In a six-legged robot the middle leg must move half a turn out of step with the others. This arm starts on the centre crank's pin, 5.5 mm from the shaft axis, and carries the leg's pin 5.5 mm beyond that axis on the other side.
- At the crank pin: a hexagonal stub, 3.75 mm across flats and 1.5 mm long, one corner cut off toward the shaft, on a 5.4 mm shoulder. It has an M2.5 thread down its middle.
- Under the arm, round that pin: a plastic washer 8.5 mm across.
- At the leg: a steel stud with an M2.5 end, 3.7 mm long, of which the first 1 mm is a plain relief, and a shoulder 5.4 mm across.
- The leg bows close past the outer face, so keep the arm within 3.5 mm thick away from the stud, screw head included.

Loads: 38 N at the stud with the drive jammed, and 0.6 N m of tilt from a 10 N sideways knock on the foot, 60 mm below the stud. Sixty a year.

The two pins lie 2 x 5.5 = 11 mm apart, and the arm is little more than that: ends of 4 and 3 mm radius joined by tangents, 3.2 mm thick. It is milled from 7075-T6.

A jam turns the stub with 38 x 11 = 420 N mm. A clamped round joint could slip and put the leg out of step, so the arm has a broached hexagon, 3.8 mm across flats. One corner is cut to match the stub, so it fits one way only. A countersunk M2.5 screw holds it with its head level with the face, clear of the leg.

At the leg's end a 5.5 mm boss raises the thickness to 3.7 mm, the full length of the stud's end with its 2.7 mm of thread, and gives its shoulder a seat.

The tilt is worst beside the hexagon with the arm pointing down, 10 x (60 + 11) = 710 N mm. There 4.2 mm of width is left: about 120 MPa with the countersink, against roughly 500 MPa yield.

The part in CadQuery (millimetres):

```python
"""Return arm. Reaches back across the axis to carry the middle leg half a turn from the others."""

from math import acos, cos, degrees, pi, radians, sin
import cadquery as cq

PLAY = 0.05  # how far the screw's head sinks below the face
THROW = 5.5
PIN_THREAD = 2.5
PIN_THREAD_L = 3.7
STUB_AF = 3.8
ARM_SCREW = 2.5
RETURN_T, RETURN_R, RETURN_TIP_R, RETURN_BOSS_D = 3.2, 4, 3, 5.5  # thin enough to pass behind the leg's bow


def polar(r, angle, centre=(0, 0)):
    return centre[0] + r * cos(radians(angle)), centre[1] + r * sin(radians(angle))


def keyed_hexagon(across):
    """A hexagon's corners, with the one on x cut off, so that it fits in one position only."""
    return [polar(across / 2 / cos(pi / 12), 15), *[polar(across / 2 / cos(pi / 6), 60 * k) for k in range(1, 6)], polar(across / 2 / cos(pi / 12), -15)]


def arm_outline(length, r0, r1):
    """Two round ends joined by their tangents, along x."""
    lean = degrees(acos((r0 - r1) / length))
    return (
        cq.Workplane("XY")
        .moveTo(*polar(r0, lean))
        .threePointArc((-r0, 0), polar(r0, -lean))
        .lineTo(*polar(r1, -lean, (length, 0)))
        .threePointArc((length + r1, 0), polar(r1, lean, (length, 0)))
        .close()
    )


def screw_seat(thread):
    """The clearance hole and the countersink of an ISO 10642 screw."""
    return thread + 0.2, 2.24 * thread + 2 * PLAY


hole, seat = screw_seat(ARM_SCREW)

arm = (
    arm_outline(2 * THROW, RETURN_R, RETURN_TIP_R)
    .extrude(RETURN_T)
    .copyWorkplane(cq.Workplane("XY", origin=(0, 0, RETURN_T)))
    .pushPoints([(2 * THROW, 0)])
    .circle(RETURN_BOSS_D / 2)
    .extrude(PIN_THREAD_L - RETURN_T)
    .pushPoints([(0, 0)])
    .cskHole(hole, seat, 90)
    .copyWorkplane(cq.Workplane("XY"))
    .polyline(keyed_hexagon(STUB_AF))
    .close()
    .cutBlind(RETURN_T)
    .pushPoints([(2 * THROW, 0)])
    .circle(PIN_THREAD / 2)
    .cutBlind(PIN_THREAD_L)
)

result = arm
```
